Under an unmanned aircraft's fuselage, two upright keels carry a landing skid. Each keel needs its upper edge held sideways, and its share of the skid's drag led into the fuselage truss.

Positions are from the fuselage's centre plane, and aft from the rear face of the front frame.

- Keel: 6 mm plywood, from 62 to 68 mm out. A tongue on it rises past this part from 404 to 508 mm aft.
- Truss tube: 20 mm square aluminium, from 135 to 155 mm out, its flat underside 3.1 mm above the keel's edge.
- The rear frame's front face is 696 mm aft.
- An air duct fills the space inside 62 mm; the fuselage's side skin is at 165 mm.
- Load: about 2 kN of drag in a 3 g landing, along the keel.
- Make 12 a year, for left and right sides.

This is a shear panel between two parallel lines, so a flat plate is enough. It spans from the duct's wall at 62 mm to the tube's outer face at 155 mm, 93 mm wide, and fills the length between the frames with 0.1 mm for glue at each end.

Plywood 3 mm thick fits the 3.1 mm space with a glue line. Drag of 2,000 N over 696 x 3 mm is about 1 MPa of shear. The bond to the tube is 20 mm wide and sees 0.14 MPa. The keel's edge is the narrower bond: 6 mm over some 590 mm, or about 0.6 MPa.

A notch 104.2 mm long, open to the inner edge, lets the keel's tongue pass with 0.1 mm at each end. The outline is cut by laser. With no features on either face, the same piece turned over serves the other side.

The part in CadQuery (millimetres):

```python
"""Keel flange."""

import cadquery as cq

BOND = 0.1                                      # glue line
RIB_T = 4
FLOOR_T = 3
TRUSS = 310
HALF = TRUSS / 2
HATCH_FRAMES = (-1600, -900)
DUCT_W = 124
KEEL_T = 6
TENON_PLAY = 0.1
THROAT_L = 100
TRACKER_Y = -1140                               # middle of the keel's tongue
KEEL_X = (DUCT_W + KEEL_T) / 2
KEEL_ENDS = (HATCH_FRAMES[0] + RIB_T + BOND, HATCH_FRAMES[1] - BOND)
KEEL_TONGUE = THROAT_L + 4


def make_keel_flange():
    """Bonded under a lower longeron: it holds a keel's upper edge, and leads the drag into the truss.
    x is from the fuselage's centre plane. y runs aft, and the front frame's rear face is at y = -1596.
    As drawn it serves the +x side, with its underside at z = 0."""
    slot = (
        cq.Workplane("XY")
        .center(KEEL_X, TRACKER_Y)
        .rect(KEEL_T + 2 * TENON_PLAY, KEEL_TONGUE + 2 * TENON_PLAY)
        .extrude(FLOOR_T)
    )
    return (
        cq.Workplane("XY")
        .moveTo(DUCT_W / 2, KEEL_ENDS[0])
        .rect(HALF - DUCT_W / 2, KEEL_ENDS[1] - KEEL_ENDS[0], centered=False)
        .extrude(FLOOR_T)
        .cut(slot)
    )


result = make_keel_flange()
```
